This is the face of a small camera that hangs under a quadcopter, and it holds the camera module. Measured forward from the camera's tilt axis, it meets the rear housing at 12 mm, where that is 41.4 mm wide and 43 mm high with 9 mm corners and 1.6 mm walls, and it ends at 19 mm in a flat face for a trim ring of 34 x 37 mm with 8 mm corners. The module's nose, 24 x 29 mm with 4 mm corners, must look out 0.6 mm proud of that face, and behind the nose is a shoulder of 27 x 31 mm, 2.2 mm back from its front. The module weighs 22 g, landings reach 3 g, and 1,000 are needed a year for work outdoors.

The module's shoulder sits 2.2 mm behind the front of its nose, and the nose stands 0.6 mm proud. So a face 1.6 mm thick puts everything in place: the shoulder is glued to its back. At 3 g the module pulls with only 0.65 N.

The window is 24.2 x 29.2 mm, 0.1 mm clear all round. That leaves the shoulder a land of 1.4 mm at the sides and 0.9 mm above and below.

From the joint the walls run nearly straight for 1.5 mm, which gives a clean seam with the rear housing, and then taper to a flat of 34 x 37 mm that the trim ring covers edge to edge. The rim's 1.6 mm wall matches the housing's, for gluing.

PC-ABS, moulded, is light and takes glue well. The walls lean the same way inside and out, so the mould needs no slides. The window's edge, though, is drawn straight through the 1.6 mm face: before the mould is cut it must get 1° of draft, opening forward, which widens it by 0.03 mm a side at the front and leaves the shoulder's land as it is.

The model, in build123d:

```python
"""Camera front."""

import math
from build123d import *

CAMERA_HALF = 21
CAMERA_SPLIT = -12
CAMERA_FACE = -19
CAMERA_WALL = 1.6
BEZEL = (34, 37, 8)
CAMERA_WINDOW = (24, 29)
CUT = Mode.SUBTRACT


def outline(points, radii=0, plane=Plane.XY):
    """A closed sketch through points, each corner rounded by its radius."""
    points = [Vector(*p) for p in points]
    radii = radii if isinstance(radii, (list, tuple)) else [radii] * len(points)
    edges, corners = [], []
    for before, p, after, r in zip(points[-1:] + points, points, points[1:] + points[:1], radii):
        u, v = (before - p).normalized(), (after - p).normalized()
        half = math.radians(u.get_angle(v)) / 2
        back = r / math.tan(half)
        corners.append((p + u * back, p + (u + v).normalized() * (r / math.sin(half) - r), p + v * back) if r else (p,))
    for corner, following in zip(corners, corners[1:] + corners[:1]):
        if len(corner) > 1:
            edges.append(Edge.make_three_point_arc(*corner))
        if (following[0] - corner[-1]).length > 1e-6:
            edges.append(Edge.make_line(corner[-1], following[0]))
    return plane * Face(Wire(edges))


def oblong(x0, x1, y0, y1):
    return [(x0, y0), (x1, y0), (x1, y1), (x0, y1)]


def ruled(*sketches):
    return Solid.make_loft([s.outer_wire() for s in sketches], ruled=True)


def camera_section(x, by, half=(CAMERA_HALF - 0.3, 21.5), corner=9):
    return outline(oblong(by - half[0], half[0] - by, by - half[1], half[1] - by), max(corner - by, 2), Plane.YZ.offset(x))


def front_body(wall=0):
    face = (BEZEL[0] / 2, BEZEL[1] / 2)
    return ruled(camera_section(CAMERA_SPLIT + wall, wall), camera_section(CAMERA_SPLIT - 1.5, wall + 0.1), camera_section(CAMERA_FACE + wall, wall * 0.6, face, BEZEL[2]))


with BuildPart() as front:
    add(front_body())
    add(front_body(CAMERA_WALL), mode=CUT)
    extrude(camera_section(CAMERA_FACE, -0.1, [size / 2 for size in CAMERA_WINDOW], 3.9), amount=CAMERA_WALL, mode=CUT)

result = front.part
```
